We need 1,200 spur gears a year for a crawler's wheel drive, six in each machine. The same gear must fit the driven shaft and the wheel axles.

It meshes with 50-tooth gears of module 1.5 and 20° pressure angle, at 75 mm centres. Taking the chassis wall as datum, the mating teeth lie from 2.5 to 10.5 mm. Rings and a hub, 16 to 28 mm across, locate our gear between 0.5 and 12.5 mm. The room ends at 13 mm, and 40.5 mm from the gear's axis.

Shafts are 14.97 mm with a 5 mm wide key standing 2 mm proud. In the worst place only 8.3 mm of key length bears. Peak torque is 20 N m, either way, at 44 rpm. The gears run in grease. Keep the weight down.

Centres of 75 mm and a 50-tooth mate fix 50 teeth of module 1.5. At 20 N m the tooth force is 20 / 0.0375 = 533 N. Over an 8 mm face that is 533 / (8 × 1.5 × 0.4) = 111 MPa. The key presses harder, at 20,000 / 7.5 / (8.3 × 2) = 161 MPa, so the gear is 42CrMo4.

The blank is turned and drilled, the keyway broached and the teeth hobbed 0.12 mm thin for backlash. A 24 mm boss stands 2 mm out on each side. It makes the gear 12 mm long, lines the teeth up with their mates and gives the neighbours a flat seat. The bore's chamfers are only 0.1 mm at both ends, which leaves the 16 mm ring a band 0.4 mm wide. Chamfers of 0.4 mm would open the mouth to 15.8 mm and leave that ring only 0.1 mm.

Six 19 mm holes on a 22 mm radius take out weight. About 4 mm of rim remains under the teeth. The 78 mm tip diameter clears the room by 1.5 mm.

CAD program (build123d, mm):

```python
"""Drive gear. z = 0 is its end face toward the chassis wall, 0.5 mm from that wall."""

import math
from build123d import *

UP = (0, 0, 1)
SIDES = (1, -1)
KEY = 5
HUB_KEYWAY = 2.3
MODULE, TEETH, GEAR_W, GEAR_BOSS_D, GEAR_BOSS_H, BACKLASH = 1.5, 50, 8, 24, 2, 0.12
GEAR_L = GEAR_W + 2 * GEAR_BOSS_H
GEAR_BORE = 15
GEAR_HOLES = 6
GEAR_HOLE_D = 19
GEAR_HOLE_R = 22


def polar(r, angle):
    return r * math.cos(math.radians(angle)), r * math.sin(math.radians(angle))


def outline(*corners):
    """A face within straight edges; a third number at a corner chamfers it, a negative one rounds it."""
    edges, ends = [], []
    for k, corner in enumerate(corners):
        here, cut = Vector(corner[:2]), corner[2] if len(corner) > 2 else 0
        a, b = ((Vector(corners[i % len(corners)][:2]) - here).normalized() for i in (k - 1, k + 1))
        half = math.radians(a.get_angle(b)) / 2
        leg = cut if cut >= 0 else -cut / math.tan(half)
        ends.append((here + a * leg, here + b * leg))
        if cut > 0:
            edges.append(Edge.make_line(*ends[-1]))
        elif cut < 0:
            edges.append(Edge.make_three_point_arc(ends[-1][0], here + (a + b).normalized() * (cut - cut / math.sin(half)), ends[-1][1]))
    edges += [Edge.make_line(p[1], q[0]) for p, q in zip(ends, ends[1:] + ends[:1]) if (p[1] - q[0]).length > 1e-6]
    face = Face(Wire.combine(edges)[0])
    return face if face.normal_at().Z > 0 else -face


def section(*corners):
    """The half section of a turned piece about z, from (diameter, z) corners."""
    return Plane.XZ * outline(*[(d / 2, *rest) for d, *rest in corners])


def oblong(width, height, r, at=(0, 0)):
    return outline(*[(at[0] + s * width / 2, at[1] + k * height / 2, -r) for s, k in ((1, 1), (-1, 1), (-1, -1), (1, -1))])


def disc(r, at=(0, 0)):
    return Face(Wire.make_circle(r, Plane((*at, 0))))


def flank(module, teeth, backlash, count=6):
    """An involute flank of 20 degrees as (radius, angle from the tooth's middle), from root to tip."""
    pitch, alpha = module * teeth / 2, math.radians(20)
    base, root, tip = pitch * math.cos(alpha), pitch - 1.25 * module, pitch + module
    half = (math.pi * module / 2 - backlash) / (2 * pitch) + math.tan(alpha) - alpha
    first, last = (math.sqrt((r / base) ** 2 - 1) for r in (max(root, base), tip))
    rolls = [first + (last - first) * k / (count - 1) for k in range(count)]
    return [(root, math.degrees(half))] * (root < base) + [(base * math.hypot(1, t), math.degrees(half - t + math.atan(t))) for t in rolls]


def gear_outline(module, teeth, backlash):
    side, edges = flank(module, teeth, backlash), []
    (root, foot), (tip, land), step = side[0], side[-1], 360 / teeth
    for middle in (k * step for k in range(teeth)):
        for way in SIDES:
            points = [Vector(polar(r, middle + way * a)) for r, a in side]
            edges += [Edge.make_spline(points[-6:])] + ([Edge.make_line(*points[:2])] if len(points) > 6 else [])
        edges.append(Edge.make_three_point_arc(*(polar(tip, middle + a) for a in (-land, 0, land))))
        edges.append(Edge.make_three_point_arc(*(polar(root, middle + a) for a in (foot, step / 2, step - foot))))
    return Face(Wire.combine(edges)[0])


def Bore(*corners):
    """A round hole of (diameter, depth) corners, cut down from the current locations."""
    face = section((0, 0), *[(d, -depth) for d, depth in corners], *[(0, -corners[-1][1])] * (corners[-1][0] > 0))
    add(Solid.revolve(face, 360, Axis.Z), mode=Mode.SUBTRACT)


def spur_gear(bore):
    with BuildPart() as gear:
        extrude(Plane.XY.offset(GEAR_BOSS_H) * gear_outline(MODULE, TEETH, BACKLASH), GEAR_W, dir=UP)
        extrude(disc(GEAR_BOSS_D / 2), GEAR_L)
        with Locations((0, 0, GEAR_L)):
            # Small chamfers, so that the 16 mm ring keeps a flat seat
            Bore((bore + 0.2, 0), (bore, 0.1), (bore, GEAR_L - 0.1), (bore + 0.2, GEAR_L))
        with PolarLocations(GEAR_HOLE_R, GEAR_HOLES, 30):
            Cylinder(GEAR_HOLE_D / 2, 2 * GEAR_L, mode=Mode.SUBTRACT)
    return gear.part


def hub_keyway(bore):
    reach = bore / 2 + HUB_KEYWAY
    return oblong(reach, KEY, 0, (reach / 2, 0))


with BuildPart() as gear:
    add(spur_gear(GEAR_BORE))
    extrude(hub_keyway(GEAR_BORE), GEAR_L, mode=Mode.SUBTRACT)

result = gear.part
```
